- Closes the underside of a robot's body, lets the fan's air out and keeps fingers from a belt drive.
- Datum: the body's axis. The covers' inner faces form an eight-sided space, 222 in x by 236 in y, with its corners cut off by 38 each way.
- Four standoffs with M4 threads end at (±75, ±90). The covers reach 4 below those ends, and nothing may hang lower, screw heads included.
- A fan centred at (40, 30) blows down from 20 above the floor. Its duct is 57 across with a hub of 31; free flow is 38 m³/h.
- A pulley at (−86, 0) turns at up to 3,000 rpm, 2.5 above the floor.
- It carries only itself, and comes off for service.
- Clean room, wiped with alcohol. 300 a year.

With no load to carry, a flat sheet does: 5052-H32, 1.52 thick, laser-cut and painted. Sheet and 2.2 high button heads together take 3.7 of the 4 below the standoffs.

The outline follows the covers at least 0.5 inside their flat faces, so the floor drops out without touching them. Its corners are rounded to 5.

Under the fan are nine slots, 4 wide and 60 long, 7 apart. They open 2,130 mm²; the fan's own ring, between duct and hub, is 1,800 mm², so the floor is not the narrowest place. At 4 wide they keep fingers out, and the 3 mm bars between them are easily cut by laser. The sheet under the pulley stays closed.

CAD program (build123d, mm):

```python
"""Base floor."""

import math
from types import SimpleNamespace
from build123d import *

CENTRE = [(0, 0)]


def polar(radius, angle, about=(0, 0)):
    return about[0] + radius * math.cos(math.radians(angle)), about[1] + radius * math.sin(math.radians(angle))


def grid(xs, ys):
    return [(x, y) for x in xs for y in ys]


def pair(offset, middle=0):
    return middle - offset, middle + offset


CLEAR = {2.5: 2.9, 3: 3.4, 4: 4.5, 5: 5.5, 6: 6.6}
THIN_SHEET = 1.52
BODY_X, BODY_Y, BODY_CHAMFER = 111, 118, 38
FAN_AT = (40, 30)
FLOOR_POSTS = grid(pair(75), pair(90))
EXHAUST = SimpleNamespace(count=9, pitch=7, length=56, width=4)  # too narrow for a finger
COVER_GAP = 0.25


def rod(d, z0, z1, at=CENTRE, on=Plane.XY, mode=Mode.ADD):
    """Cylinders between two levels of the plane `on`."""
    with Locations(*[on.location * Pos(x, y, (z0 + z1) / 2) for x, y in at]):
        Cylinder(d / 2, abs(z1 - z0), mode=mode)


def bore(d, z0, z1, at=CENTRE, on=Plane.XY):
    rod(d, z0, z1, at, on, Mode.SUBTRACT)


def slab(face, z0, z1, on=Plane.XY, mode=Mode.ADD):
    """A flat outline extruded between two levels of the plane `on`."""
    extrude(on.offset(min(z0, z1)).location * face, amount=abs(z1 - z0), dir=on.z_dir, mode=mode)


def pocket(face, z0, z1, on=Plane.XY):
    slab(face, z0, z1, on, Mode.SUBTRACT)


def joined(bends):
    """A face from corners, each one point or the three points of an arc, with straight lines between."""
    edges = []
    for bend, following in zip(bends, bends[1:] + bends[:1]):
        if len(bend) == 3:
            edges.append(Edge.make_three_point_arc(*bend))
        if (Vector(bend[-1]) - Vector(following[0])).length > 1e-6:
            edges.append(Edge.make_line(bend[-1], following[0]))
    return Face(Wire(edges))


def outline(*corners):
    """A polygon through (x, y) or (x, y, corner radius)."""
    bends = []
    for k, corner in enumerate(corners):
        here = Vector(corner[:2])
        if len(corner) == 2 or not corner[2]:
            bends.append([here])
            continue
        back, ahead = ((Vector(corners[(k + step) % len(corners)][:2]) - here).normalized() for step in (-1, 1))
        half = math.acos(back.dot(ahead)) / 2
        run, bulge = corner[2] / math.tan(half), corner[2] / math.sin(half) - corner[2]
        bends.append([here + back * run, here + (back + ahead).normalized() * bulge, here + ahead * run])
    return joined(bends)


def wraps(wheels):
    """A band runs anticlockwise round wheels (x, y, radius; negative for one outside it): the angle at which it meets each, and its wrap."""
    leaves = [math.degrees(math.atan2(b[1] - a[1], b[0] - a[0]) - math.acos((a[2] - b[2]) / math.dist(a[:2], b[:2]))) for a, b in zip(wheels, wheels[1:] + wheels[:1])]
    return [(leaves[k - 1], (leaves[k] - leaves[k - 1]) % math.copysign(360, wheel[2])) for k, wheel in enumerate(wheels)]


def hull(*wheels):
    return joined([[polar(r, meets + wrap * f, (x, y)) for f in (0, 0.5, 1)] for (x, y, r), (meets, wrap) in zip(wheels, wraps(wheels))])


def slot(a, b, width):
    return hull((*a, width / 2), (*b, width / 2))


def body_side(gap=0):
    """The front half of the body's eight-sided outline, from left to right."""
    x, y = BODY_X - gap, BODY_Y - gap
    return [(-x, BODY_CHAMFER - y), (BODY_CHAMFER - x, -y), (x - BODY_CHAMFER, -y), (x, BODY_CHAMFER - y)]


def around(middle, points):
    return [(middle[0] + x, middle[1] + y) for x, y in points]


e, front = EXHAUST, [(x, y, 5) for x, y in body_side(2 * COVER_GAP)]
with BuildPart() as floor:
    slab(outline(*front, *[(-x, -y, r) for x, y, r in front]), -THIN_SHEET, 0)
    bore(CLEAR[4], -THIN_SHEET, 0, FLOOR_POSTS)
    for k in range(e.count):
        pocket(slot(*around(FAN_AT, grid(pair(e.length / 2), [e.pitch * (k - e.count // 2)])), e.width), -THIN_SHEET, 0)

result = floor.part
```
